Six M16 screws clamp a robot's wrist reducer to its forearm, which is as-cast aluminium and 30 mm thick there. Each is tightened to 80 kN, and their heads would sink in. I need something under the heads that prevents it. They lie on a radius of 60 about the joint's axis, at 0°, 30° and −30° and the same three opposite. The heads are 24 across. The seat in the aluminium is a flat, round-ended oval of 168 by 104, its long axis at 0°, at the bottom of an open recess. Water and cleaning agents get in. The yearly number is 400.

Under a bare M16 head the aluminium would see 80 000 N on a ring from 17.5 to 24 mm, 212 mm², which is 377 MPa. As-cast aluminium yields well below that.

One plate for all six screws uses the whole seat. At 166 by 102 mm it leaves 1 mm all round. Less the holes it covers about 13 250 mm², so the pressure would be 480 000 / 13 250 = 36 MPa if the load reached all of it. Six loose washers couldn't get as large, since the screws stand only 31 mm apart.

The plate has to be thick to spread the load: at 20 mm, a 45° cone from a 24 mm head is 64 mm wide where it meets the aluminium, so neighbouring cones overlap. They miss the middle of the plate, though, and cover about 8 470 mm² of aluminium, less the holes. That makes 480 000 / 8 470 = 57 MPa, still below the 80 MPa or so at which as-cast aluminium yields. The outline is cut by laser from S355 and the 17.5 mm holes are drilled in a jig. It's painted, as it stays in the wet, but only on its edge and top. The underside and a circle of 26 mm round each screw stay bare, since paint there would creep under the load and let the screws slacken. A bead of sealant round the plate and the heads keeps water off the bare faces.

The model, in CadQuery:

```python
"""Pressure plate. Spreads the preload of the wrist reducer's screws over the aluminium."""

import math
import cadquery as cq

def polar(r, angle, centre=(0, 0)):
    return (centre[0] + r * math.cos(math.radians(angle)), centre[1] + r * math.sin(math.radians(angle)))


CLEAR = {3: 3.4, 4: 4.5, 5: 5.5, 6: 6.6, 8: 9, 10: 11, 12: 13.5, 16: 17.5, 20: 22}
PITCHER = dict(out_bolt=16, out_spots=[polar(60, end + off) for end in (0, 180) for off in (-30, 0, 30)])
OVAL_LONG = 172
OVAL_WIDE = 108
PRESSURE_PLATE_T = 20
PRESSURE_PLATE = (OVAL_LONG - 6, OVAL_WIDE - 6)

plate = (
    cq.Workplane("XY")
    .slot2D(*PRESSURE_PLATE)
    .pushPoints(PITCHER["out_spots"])
    .circle(CLEAR[PITCHER["out_bolt"]] / 2)
    .extrude(PRESSURE_PLATE_T)
)

result = plate
```
